A folding hand truck rolls on two of these, each turning on a fixed axle. Distances run inboard from the truck's outermost plane, which nothing may cross.

- Axle: 6 mm diameter, centre 37.5 mm above the floor, end at 7 mm.
- Inboard, the platform's wall stands at 30 mm. A fender of 39 mm inside radius covers the top.
- Outboard, a 12 mm washer has its inner face at 10.5 mm, held by a push nut 15.3 mm across.
- A round cap, 28 mm across, covers the axle's end. Its foot sits at 13 mm. A bead around it, 29.2 mm across, has its square outer edge at 11 mm. The wheel must hold the cap and let it be pushed out from behind.
- Load: 160 N at walking pace, on wet paving.
- Quantity: 200,000 a year.

The wheel has to carry 160 N on a plain axle, cheaply and in the wet, so it is a polypropylene moulding with a greased bore. The bore is 6.2 mm across and 19 mm long. Its parallel middle, 10 mm long, takes 160 / (6 x 10) = 2.7 MPa. Wear is to be tested.

The tread is highest 20 mm inboard, in line with the middle of the bore, so the floor's push doesn't tip the wheel on its axle. A pin from each mould half forms the bore: the middle 10 mm is parallel and the ends flare slightly for release.

The outer face is dished 13 mm deep, which keeps cap and axle end inside the outer plane. Behind it, twelve spokes, 1.8 mm thick at the root, join hub and rim without thick sections.

Three lips reach in to a radius of 14.1 mm and catch the cap's bead by 0.5 mm. Windows under them let the mould form the lips without a slide, and later let a pin push the cap out.

The model, in FreeCAD:

```python
"""Wheel. Origin in the outer face."""

from math import radians, tan
import FreeCAD as App
import Part
from FreeCAD import Vector

WALL, DRAFT, SEAT_DRAFT = 2.5, 0.75, 0.55
WHEEL_R = 37.5
WHEEL_W = 25
DISH_R, DISH = 26.5, 13
HUB, WHEEL_BORE, LAND = (-29.5, -10.5), 6.2, 10  # the greased bore: its ends from the outer face, and its parallel middle
CROWN = sum(HUB) / 2  # the tread bears on the floor in line with the middle of the bore
CAP_R = 14
CAP_DOWN = 6
BEAD = 0.6
BEAD_TOP = 2 - DISH

ORIGIN, AXIS = Vector(0, 0, 0), Vector(0, 0, 1)


def lean(height, angle=DRAFT):
    return height * tan(radians(angle))


def rib(x0, x1, y0, y1, root, tip, taper=DRAFT):
    """A drafted block, full size at the height of its root."""
    height = abs(tip - root)
    inset = lean(height, taper)
    x, y = (x1 - x0) / 2, (y1 - y0) / 2
    # a wedge narrows along its own y, which is then stood up or down
    block = Part.makeWedge(-x, 0, -y, inset - y, inset - x, x, height, y, y - inset, x - inset)
    block.rotate(ORIGIN, Vector(1, 0, 0), 90 if tip > root else -90)
    block.translate(Vector((x0 + x1) / 2, (y0 + y1) / 2, root))
    return block


def post(x, y, d, root, tip):
    """A drafted round boss or core pin, full size at its root."""
    height = abs(tip - root)
    (bottom, r1), (_, r2) = sorted([(root, d / 2), (tip, d / 2 - lean(height))])
    return Part.makeCone(r1, r2, height, Vector(x, y, bottom))


def almond(inset, root, tip):
    """The pointed boss across a wheel's dish."""
    return post(0, 15, 65 - 2 * inset, root, tip).common(post(0, -15, 65 - 2 * inset, root, tip))


def around(part, count, start=0):
    """Copies of a part turned about the wheel's axis."""
    return Part.makeCompound([part.rotated(ORIGIN, AXIS, start + 360 * i / count) for i in range(count)])


def turned(points):
    """A profile of (radius, height) points revolved about the wheel's axis."""
    outline = Part.makePolygon([Vector(r, 0, z) for r, z in points + points[:1]])
    return Part.Face(outline).revolve(ORIGIN, AXIS, 360)


def lip_windows():
    """Under each of the three lips that hold the cap; a pin through them pushes the cap out"""
    return around(rib(CAP_R - 1.5, CAP_R + BEAD + 0.6, -2.3, 2.3, -DISH - WALL - 0.5, BEAD_TOP + 0.1, 3), 3)


# cored from the inner side between twelve spokes
# the round parts are turned by 15 degrees, so that their seams fall within a spoke
room = (
    turned([(6, HUB[0]), (WHEEL_R - 3, HUB[0]), (WHEEL_R - 3.5, -3), (DISH_R + 2.8, -3), (DISH_R + 2.2, -DISH - WALL), (6.3, -DISH - WALL)])
    .rotated(ORIGIN, AXIS, 15)
    .fuse(
        almond(2.3, -DISH - 3, -CAP_DOWN - 2.3)
        .common(rib(-DISH_R, DISH_R, -11.8, 11.8, -DISH - 3, 0))
        .cut(post(0, 0, 2 * CAP_R + 5, 0, HUB[0]).rotated(ORIGIN, AXIS, 15))
    )
    .cut(around(rib(5, WHEEL_R - 2, -0.9, 0.9, -2, 3 - WHEEL_W), 12, 15))
)

# for the cap, round the hub's outer end
seat = (
    post(0, 0, 2 * (CAP_R + BEAD + 0.2), 1 - CAP_DOWN, -DISH)
    .cut(post(0, 0, 12, -DISH, HUB[1]))
    .cut(around(rib(CAP_R + 0.1, CAP_R + 2, -1.9, 1.9, BEAD_TOP + 0.1, 0), 3))
)

# parallel in the middle, opening towards both ends
flare = CROWN - HUB[0]
bore_r = WHEEL_BORE / 2
mouth_r = bore_r + lean(flare, SEAT_DRAFT)
bore = turned([
    (0, CROWN - LAND / 2 - flare), (mouth_r, CROWN - LAND / 2 - flare), (bore_r, CROWN - LAND / 2),
    (bore_r, CROWN + LAND / 2), (mouth_r, CROWN + LAND / 2 + flare), (0, CROWN + LAND / 2 + flare),
])

wheel = turned([(0, HUB[0]), (6, HUB[0]), (7, -WHEEL_W), (WHEEL_R - 0.2, -WHEEL_W), (WHEEL_R, CROWN), (WHEEL_R - 0.5, 0), (DISH_R + 4, 0),
                (DISH_R + 3.5, -0.5), (DISH_R, -0.5), (DISH_R - 0.4, -DISH), (0, -DISH)])

# the two rims of the tread are rounded, the crown between them is not
rims = [e for e in wheel.Edges if isinstance(e.Curve, Part.Circle) and WHEEL_R - 0.6 < e.Curve.Radius < WHEEL_R - 0.1]
wheel = (
    wheel.makeFillet(2, rims)
    .fuse(almond(0, -DISH - 1, -CAP_DOWN).common(post(0, 0, 2 * DISH_R + 2, -DISH - 1, 0)))
    .cut(room)
    .cut(seat)
    .cut(lip_windows())
    .cut(bore)
    .removeSplitter()
)

result = wheel
Part.show(result)
```
